- Carries the bristles of a side brush under a floor toy. Two per toy, 400,000 a year.
- Datum: the floor, on the brush's vertical axis.
- Bristles: bought nylon tufts, 2.4 mm thick and 35 mm long, fixed by a wire staple driven in with each. They need 5 mm of depth. Tips must sweep a circle of 44 mm radius and press lightly on the floor.
- Spindle: shoulder at z = 11.1. Below it the end is 5.8 mm across, with two flats 4.8 mm apart, down to z = 5.3. In it is a 1.85 mm pilot hole for a 2.3 mm tapping screw.
- Well in the chassis: 41 mm wide at z = 5, 34 mm at its roof, z = 11.5.
- Turns at 180 rpm with about 3 N mm. Fingers will stop it.
- Owners take it off to clear hair.

Tuft length fixes the diameter: 35 mm less 5 mm in the hub leaves 30 mm, so a 44 mm reach needs a 28 mm hub.

- **Material and process:** moulded PP, tough enough for a staple to bite without cracking. Six holes of 2.4 mm are drilled afterwards, in the tufting machine, because moulding them would take six side cores.
- **Angle:** the holes start 4.2 mm above the floor and dip 9 degrees. Over 30 mm a tuft falls 4.7 mm, so the tips press on the floor.
- **Body:** a shallow cup from z = 1.8 to 9, with a 1.5 mm floor and a 1.2 mm skirt. Thick blocks stand only where the tufts go.
- **Drive:** a boss reaches up to the spindle's shoulder. Its socket has the two flats with 0.08 mm of play a side and a flared mouth, so an owner finds the flats by feel.
- **Removal:** one central screw, its head sunk above the hub's underside, clear of the floor.

CAD program (CadQuery, mm):

```python
"""Brush hub."""

import cadquery as cq

WALL = 1.5
THIN = 1.2
DRAFT, LONG_DRAFT = 1.0, 0.6
CLEAR_D = 2.7
HEAD_ROOM_D = 5.2
LEAD_IN = 0.3
BRUSH_HUB_D, BRUSH_HUB_Z, BRUSH_HUB_TOP_Z = 28, 1.8, 9
TUFTS = 6
TUFT_D, TUFT_DEPTH, TUFT_Z, TUFT_DIP = 2.4, 5, 4.2, 9
SPINDLE_Z = 5.3
SPINDLE_END_D = 5.8
SPINDLE_FLATS = 4.8
HUB_SEAT_Z = 3.9
SHOULDER_Z = 11.1


def spindle_end(grow, depth, angle):
    """The flatted spindle end, drawn down from the shoulder and narrowing on the way."""
    shoulder = cq.Plane(origin=(0, 0, SHOULDER_Z), xDir=(1, 0, 0), normal=(0, 0, -1))
    flats = (
        cq.Workplane(shoulder)
        .rect(SPINDLE_FLATS + 2 * grow, 2 * SPINDLE_END_D)
        .extrude(depth, taper=angle)
    )
    return (
        cq.Workplane(shoulder)
        .circle(SPINDLE_END_D / 2 + grow)
        .extrude(depth, taper=angle)
        .intersect(flats)
    )


def brush_hub_blank():
    """As moulded, before the tufting machine drills it."""
    r, floor_z, boss_r = BRUSH_HUB_D / 2, BRUSH_HUB_Z + WALL, HEAD_ROOM_D / 2 + WALL
    hub = (
        cq.Workplane("XZ")
        .polyline([
            (0, HUB_SEAT_Z), (HEAD_ROOM_D / 2, HUB_SEAT_Z),
            (HEAD_ROOM_D / 2 + 0.1, BRUSH_HUB_Z), (r - 0.5, BRUSH_HUB_Z),
            (r, BRUSH_HUB_Z + 0.5), (r - 0.1, BRUSH_HUB_TOP_Z),
            (r - THIN - 0.1, BRUSH_HUB_TOP_Z), (r - THIN - 0.2, floor_z),
            (boss_r, floor_z), (boss_r - 0.2, SHOULDER_Z), (0, SHOULDER_Z),
        ])
        .close()
        .revolve(360, (0, 0, 0), (0, 1, 0))
    )
    outline = cq.Sketch().rect(TUFT_DEPTH + 1.4, TUFT_D + 1.8).vertices().fillet(0.5)
    socket = (
        cq.Workplane("XY", origin=(r - TUFT_DEPTH / 2 - 1.2, 0, floor_z))
        .placeSketch(outline)
        .extrude(TUFT_Z + 2.7 - floor_z, taper=DRAFT)
    )
    for k in range(TUFTS):
        hub = hub.union(socket.rotate((0, 0, 0), (0, 0, 1), 360 * k / TUFTS))
    screw_hole = (
        cq.Workplane("XY", origin=(0, 0, HUB_SEAT_Z))
        .circle(CLEAR_D / 2)
        .extrude(SPINDLE_Z - HUB_SEAT_Z)
    )
    return (
        hub.cut(spindle_end(0.08, SHOULDER_Z - SPINDLE_Z, LONG_DRAFT))
        .cut(spindle_end(0.08 + LEAD_IN, 3 * LEAD_IN, 25))
        .cut(screw_hole)
    )


hub = brush_hub_blank()
tuft = (
    cq.Workplane("YZ", origin=(BRUSH_HUB_D / 2, 0, TUFT_Z))
    .circle(TUFT_D / 2)
    .extrude(TUFT_DEPTH, both=True)
    .rotate((BRUSH_HUB_D / 2, 0, TUFT_Z), (BRUSH_HUB_D / 2, 1, TUFT_Z), TUFT_DIP)
)
for k in range(TUFTS):
    hub = hub.cut(tuft.rotate((0, 0, 0), (0, 0, 1), 360 * k / TUFTS))

result = hub
```
